Toothed pulley on the output shaft of a pool robot's side drive; 40,000 a year. Datum: the shaft's shoulder, outward positive.

- Shaft end: 12 mm across, 19 mm long, with a flat 4 mm from the axis and an M4 thread in its end. The shoulder is 15.4 mm across.
- Belt: round-tooth, 5 mm pitch, 15 mm wide, lying from 1.7 to 16.7 mm. The idlers have flanges that keep it from running inward; at this pulley nothing yet keeps it from running outward.
- The shaft turns at 60 rpm. The rollers have 24-tooth pulleys and must turn at 50 rpm.
- Torque: 3 N m rated, 4.5 N m peak, in both directions.
- Room round the axis: 16.2 mm up to 0.8 mm out, 18.7 mm beyond that.
- The belt runs in pool water, without grease.

The speeds fix the teeth: 24 × 50 / 60 = 20. The pitch radius is then 15.9 mm, and rated torque pulls the belt with 189 N.

Acetal is moulded with the teeth finished, and it stands water without grease. A 2 mm flange, 35.7 mm across, closes the outer end only. With the inner end open, the teeth draw straight out of the mould, and the idlers guard that side.

A D-shaped bore takes the torque. It has no draft: it is 12.1 mm across and 4.05 mm from the axis to the flat over its full length, and acetal slides well enough to leave a polished core of this length. Without play, the edge of the flat would see about 3 × 3000 / (4.47² × 19) = 24 MPa at 3 N m, and 36 MPa at the peak. The flat has 0.05 mm of play, and acetal gives way by about as much, so at worst only the outer half of the loaded side bears: 4.8 × 3000 / (4.47² × 19) = 38 MPa, and 57 MPa at the peak. Acetal yields at about 65 MPa. A draft of 0.6° would open the bore by 0.2 mm a side toward the shoulder, while acetal at 24 MPa gives way by only about 0.04 mm. If just the outer third then bore, the edge would see 71 MPa at 3 N m and 107 MPa at the peak, even without play. The pulley is 19.5 mm long, 0.5 mm more than the shaft end, so a washer and screw clamp it against the shoulder.

A ring-shaped recess from the inner end leaves about 2 mm under the grooves and keeps the walls even.

The part in FreeCAD (millimetres):

```python
"""Drive pulley; z runs outward along the shaft, whose shoulder lies at z = 174."""

import math
import FreeCAD as App
import Part
from FreeCAD import Vector

WALL = 3  # left at the outer end of the recess
FINE = 0.6  # bosses, ribs and recesses, degrees
PITCH = 5
BELT_LAND = 0.57
DRIVE_TEETH = 20
PULLEY_X, PULLEY_W, FLANGE_T = 174, 17.5, 2
STUB_D = 12
STUB_FLAT = 4


def lean(depth, angle=FINE):
    """What a drafted wall gives way over a depth."""
    return abs(depth) * math.tan(math.radians(angle))


def outline(corners, inset=0, z=0):
    """The edges of a convex outline through corners (x, y, radius), anticlockwise, moved inward by inset."""
    points, runs = [Vector(x, y, z) for x, y, _ in corners], []
    for k, (here, (_, _, r)) in enumerate(zip(points, corners)):
        come = (here - points[k - 1]).normalize()
        go = (points[(k + 1) % len(points)] - here).normalize()
        turn = come.getAngle(go)
        inward = Vector(0, 0, 1).cross(come + go).normalize()
        here = here + inward * (inset / math.cos(turn / 2))
        r = r and r - inset
        reach = r * math.tan(turn / 2)
        crown = here + inward * (r * (1 / math.cos(turn / 2) - 1))
        runs.append((here - come * reach, crown, here + go * reach))
    edges = []
    for k, (start, crown, end) in enumerate(runs):
        if (end - start).Length > 1e-6:
            edges.append(Part.Arc(start, crown, end).toShape())
        edges.append(Part.LineSegment(end, runs[(k + 1) % len(runs)][0]).toShape())
    return edges


def drafted(corners, start, end, angle=FINE):
    """An outline drawn from start to end along z; it narrows on the way, or widens if the angle is negative."""
    low = outline(corners, 0, start)
    high = outline(corners, lean(end - start, angle), end)
    faces = [Part.Face(Part.Wire(low)), Part.Face(Part.Wire(high))]
    for a, b in zip(low, high):
        if isinstance(a.Curve, Part.Line):
            a0, a1 = [v.Point for v in a.Vertexes]
            b0, b1 = [v.Point for v in b.Vertexes]
            faces.append(Part.Face(Part.makePolygon([a0, a1, b1, b0, a0])))
        else:
            faces.extend(Part.makeLoft([Part.Wire([a]), Part.Wire([b])], False, True).Faces)
    return Part.makeSolid(Part.Shell(faces))


def rod(d, start, end):
    return Part.makeCylinder(d / 2, abs(end - start), Vector(0, 0, min(start, end)))


def turned(*points):
    """The solid of revolution about z of a profile of (radius, z)."""
    corners = [Vector(r, 0, z) for r, z in points]
    profile = Part.Face(Part.makePolygon(corners + corners[:1]))
    return profile.revolve(Vector(0, 0, 0), Vector(0, 0, 1), 360)


def ring(outer, inner, root, tip):
    """A round wall with draft on both sides; the diameters hold at its root."""
    give = lean(tip - root, FINE)
    return turned((inner / 2, root), (outer / 2, root), (outer / 2 - give, tip), (inner / 2 + give, tip))


PULLEY_END = PULLEY_X + PULLEY_W + FLANGE_T


def pitch_radius(teeth):
    return teeth * PITCH / (2 * math.pi)


def toothed(teeth):
    """The flanged blank of an HTD 5M pulley, with its grooves."""
    r, top = pitch_radius(teeth) - BELT_LAND, PULLEY_X + PULLEY_W
    groove = [(r - 2.1, -1.3, 1.2), (r + 1, -1.9, 0), (r + 1, 1.9, 0), (r - 2.1, 1.3, 1.2)]
    wheel = Part.makeCone(r - lean(PULLEY_W, FINE), r, PULLEY_W, Vector(0, 0, PULLEY_X))
    cutter = drafted(groove, top, PULLEY_X, angle=-FINE)
    wheel = wheel.cut([cutter.rotated(Vector(0, 0, 0), Vector(0, 0, 1), k * 360 / teeth) for k in range(teeth)])
    return wheel.fuse(rod(2 * r + 5, top, PULLEY_END)).removeSplitter()


def d_bore(d, flat, start, end):
    """A hole with one flat, toward +x; it has no draft, so that the flat bears over its full length."""
    block = Part.makeBox(d + flat, 2 * d, abs(end - start), Vector(-d, -d, min(start, end)))
    return rod(d, start, end).common(block)


pulley = toothed(DRIVE_TEETH)
pulley = pulley.cut(ring(22.4, 17.4, PULLEY_X, PULLEY_END - WALL))
pulley = pulley.cut(d_bore(STUB_D + 0.1, STUB_FLAT + 0.05, PULLEY_END, PULLEY_X))

result = pulley.removeSplitter()
Part.show(result)
```
